A small robot's head is a bare camera module on a shelf. This piece goes between the two, and keeps the module square and its front board guarded in falls.

Take y backward from the module's front face, z up from the shelf, x from the middle. The module is 44 wide, 18 deep, 26 high and weighs 22 g. Its floor has M2.5 holes at x ±17, y 10, and its lower front edge is rounded to 1.5 mm. The lens holder stands out from the front face and reaches 10.2 mm to either side. A ribbon leaves at the back.

The shelf is 47 wide and flat from y 5 to 17.5, with holes in line with the module's. In a forward fall the module pushes with about 6 N, halfway up. Fifty a year, indoor use.

Two through screws already hold the module down. What remains is to keep it from turning or tipping forward, and to put metal in front of the board without covering the lens.

A floor of 44 by 16 mm lies under the module, and two tabs 10 mm wide rise in front of it to 16.5 mm. They start 12 mm from the middle, which leaves 1.8 mm to the lens holder. The back stays open for the ribbon.

In 1.5 mm 5052 the inside bend radius is 1.5 mm, the same as the module's rounded edge, so floor and front board both seat fully. Each tab takes 3 N some 13 mm above the floor: 39 N·mm on 10 × 1.5² / 6 = 3.75 mm³, about 10 MPa. Both tabs lie on one bend line and are folded together. Slots beside them end the bend cleanly.

The model, in CadQuery:

```python
"""Camera cradle. z = 0 lies on the shelf, and the module's front face at y = 35."""

import cadquery as cq

SHEET = 1.5
BEND = 2 * SHEET  # outside radius
RELIEF = 1.5  # width of the bend reliefs
RELIEF_DEPTH = BEND + 0.8
M25_CLEAR = 2.7
CAMERA_W = 44
CAMERA_FRONT = 35
CAMERA_BOLTS = [(s * 17, 45) for s in (1, -1)]
CRADLE_TAB_W, CRADLE_H, CRADLE_BACK = 10, 16.5, 49.5

front, tab = CAMERA_FRONT - SHEET, CAMERA_W / 2 - CRADLE_TAB_W

bent_tab = (
    cq.Workplane("YZ")
    .workplane(offset=tab)
    .moveTo(front, CRADLE_H)
    .lineTo(front, BEND)
    .tangentArcPoint((BEND, -BEND))
    .lineTo(CRADLE_BACK, 0)
    .lineTo(CRADLE_BACK, SHEET)
    .lineTo(front + BEND, SHEET)
    .tangentArcPoint((SHEET - BEND, BEND - SHEET))
    .lineTo(front + SHEET, CRADLE_H)
    .close()
    .extrude(CRADLE_TAB_W)
    .faces(">Z")
    .edges("|Y")
    .fillet(1)
)

web = (
    cq.Workplane("XY")
    .polyline(
        [
            (0, front),
            (tab - RELIEF, front),
            (tab - RELIEF, front + RELIEF_DEPTH),
            (tab, front + RELIEF_DEPTH),
            (tab, CRADLE_BACK),
            (0, CRADLE_BACK),
        ]
    )
    .close()
    .extrude(SHEET)
)

half = bent_tab.union(web)
bolt_holes = cq.Workplane("XY").pushPoints(CAMERA_BOLTS).circle(M25_CLEAR / 2).extrude(SHEET)

result = half.union(half.mirror("YZ")).cut(bolt_holes)
```
